This is the load surface of a small cargo robot, 200 a year, used indoors and in the odd shower. From its centre, x across and y along, it lies on a frame plate with M4 threads at (±255, ±380), (±137, ±374), (±249, ±262) and (±40, ±165). The frame has openings below it up to 456 x 182 mm. Eight steel sockets, 13 mm across, stand 4 mm above the frame at (±116, ±374) and (±249, ±242) and must end flush. The covers below end at 560 x 810 mm with corners of 38 mm radius. A flush lid of 520 x 322 mm lies in the middle: its long edges, at y = ±161, step out to ±168 for x from 85 to 117 on each side, and in to ±156 within x = ±58; its corners have a radius of 28 mm. A foam gasket 9 mm wide, let into the frame, closes the seam round the lid from below; half its width lies under the load surface, which presses it down. Crates slide across the surface, and 1,335 N may stand on one spot.

The sockets set the thickness at 4 mm, and the question is whether that is stiff enough. In 6061-T6, with all 1,335 N on one point over the largest opening, it sags 0.18 x 1335 x 182² / (69,000 x 4³) = 1.8 mm, which is acceptable. One flat plate with many holes suits laser cutting, with no tool to pay for.

The sixteen screw holes are countersunk for M4, so nothing catches a crate. The socket holes are 13.6 mm, 0.3 mm clear all round, so eight sockets go through together. The opening follows the lid with a gap of 0.6 mm. The outer top edge has a 1 mm chamfer, because hands and shins meet it. Powder coating follows.

CAD program (CadQuery, mm):

```python
"""Deck."""

import cadquery as cq

CLEAR = {3: 3.4, 4: 4.5, 5: 5.5, 6: 6.6}
SINK = {3: 6.8, 4: 9.1, 5: 11.3, 6: 13.6}
GAP = 0.3  # all round each socket
DECK_W = 560
DECK_L = 810
DECK_R = 38
DECK_T = 4
DECK_EDGE = 1
HATCH_X, HATCH_Y, HATCH_R, HATCH_GAP = 260, 161, 28, 0.6
HATCH_TAB, HATCH_BAY, HATCH_JOG = (85, 117, 168), (58, 156), 8  # the seam steps round the screws
MOUNT_D = 13


def both(points):
    """The points and their mirror images to the left."""
    return [(s * x, y) for x, y in points for s in ((1, -1) if x else (1,))]


def fourfold(points):
    """The points mirrored into all four quarters."""
    return [(x, s * y) for x, y in both(points) for s in ((1, -1) if y else (1,))]


MOUNTS = fourfold([(116, 374), (249, 242)])
DECK_SCREWS = fourfold([(255, 380), (137, 374), (249, 262), (40, 165)])


def symmetric(points):
    """A right half and its mirror image, as one run of points."""
    return [*points, *((-x, y) for x, y in reversed(points))]


def hatch_outline():
    (tab_from, tab_to, tab_y), (bay_to, bay_y) = HATCH_TAB, HATCH_BAY
    seam = [(tab_to + HATCH_JOG, HATCH_Y), (tab_to, tab_y), (tab_from, tab_y), (tab_from - HATCH_JOG, HATCH_Y), (bay_to + HATCH_JOG, HATCH_Y), (bay_to, bay_y)]
    rear = symmetric([(HATCH_X, HATCH_Y), *seam])
    outline = (
        cq.Sketch()
        .polygon([*rear, *((-x, -y) for x, y in rear), rear[0]])
        .vertices("not(<X or >X)")
        .fillet(HATCH_JOG)
        .reset()
        .vertices("<X or >X")
        .fillet(HATCH_R)
        .reset()
    )
    return outline.wires().val()


hatch_opening = (
    cq.Workplane("XY")
    .add(hatch_outline())
    .toPending()
    .offset2D(HATCH_GAP)
    .extrude(DECK_T)
)

deck = (
    cq.Workplane("XY")
    .rect(DECK_W, DECK_L)
    .extrude(DECK_T)
    .edges("|Z")
    .fillet(DECK_R)
    .faces(">Z")
    .edges()
    .chamfer(DECK_EDGE)
    .cut(hatch_opening)
    .faces(">Z")
    .workplane(origin=(0, 0, DECK_T))
    .pushPoints(MOUNTS)
    .hole(MOUNT_D + 2 * GAP)
    .faces(">Z")
    .workplane(origin=(0, 0, DECK_T))
    .pushPoints(DECK_SCREWS)
    .cskHole(CLEAR[4], SINK[4], 90)
)

result = deck
```
